Each eyebrow of a robot's silicone skin is bonded to a bar that two upright slides, 16 mm apart, raise and slant. Every slide moves 10 mm on its own with up to 25 N, and holds the bar on a screw shoulder 3 mm across and 2.3 mm long; the bar shows in a window that ends 6.5 mm beyond the inner shoulder, 7.5 mm beyond the outer one and 7 mm above both at the top of their travel. The room is dry, and twenty bars are needed a year.

When one slide is up and the other down, the shoulders are √(16² + 10²) = 18.9 mm apart and no longer 16 mm. A bar with two round holes would lock the slides. So the inner end has a 3.3 mm hole and the outer end a slot of the same width, whose centre line runs from 15.8 to 19.1 mm, with 0.2 mm to spare at both ends.

The piece is flat, so I laser-cut it from 2 mm clear acrylic. The shoulders then leave 0.3 mm of play, and the bar tilts freely. But cast sheet sold as 2 mm can be 2.6 mm thick, and the screws would clamp it. So I measure the sheet first, and cut only from one that is at most 2.2 mm thick.

The upper edge is an arch, like a brow, and makes the bar 8.5 mm high in the middle. That is where it is bent most: if the skin holds it there against both slides, 25 N × 8 mm = 200 N mm gives 200 / 24 = 8 MPa. Below the hole and the slot 1.45 mm of material remains. The strip under the slot is stressed most, when its slide pulls down: taken as a beam 6.6 mm long and held at both ends, it bears 25 N × 6.6 mm / 8 = 21 N mm, and 21 / 0.7 = 30 MPa. Acrylic breaks at about 70 MPa. At 25.5 mm long, the bar stays inside the window's sides.

CAD program (CadQuery, mm):

```python
"""Brow bar. The skin's brow is bonded to it. It is pinned to the inner slide and slotted on the outer one."""

import math
import cadquery as cq

LINK_T = 2
LINK_EYE = 3.3
BROW_X = (22.5, 38.5)
BROW_TRAVEL = 10

span = BROW_X[1] - BROW_X[0]
reach = math.hypot(span, BROW_TRAVEL) + 0.2
slot_start = span - 0.2

brow = (
    cq.Workplane("XY")
    .moveTo(-1.8, 2.6)
    .threePointArc((reach / 2, 5.4), (reach + 1.8, 2.6))
    .threePointArc((reach + 3.1, -0.8), (reach, -3.1))
    .lineTo(0, -3.1)
    .threePointArc((-3.1, -0.8), (-1.8, 2.6))
    .close()
    .moveTo(0, 0)
    .circle(LINK_EYE / 2)
    .moveTo((slot_start + reach) / 2, 0)
    .slot2D(reach - slot_start + LINK_EYE, LINK_EYE)
    .extrude(LINK_T)
)

result = brow
```
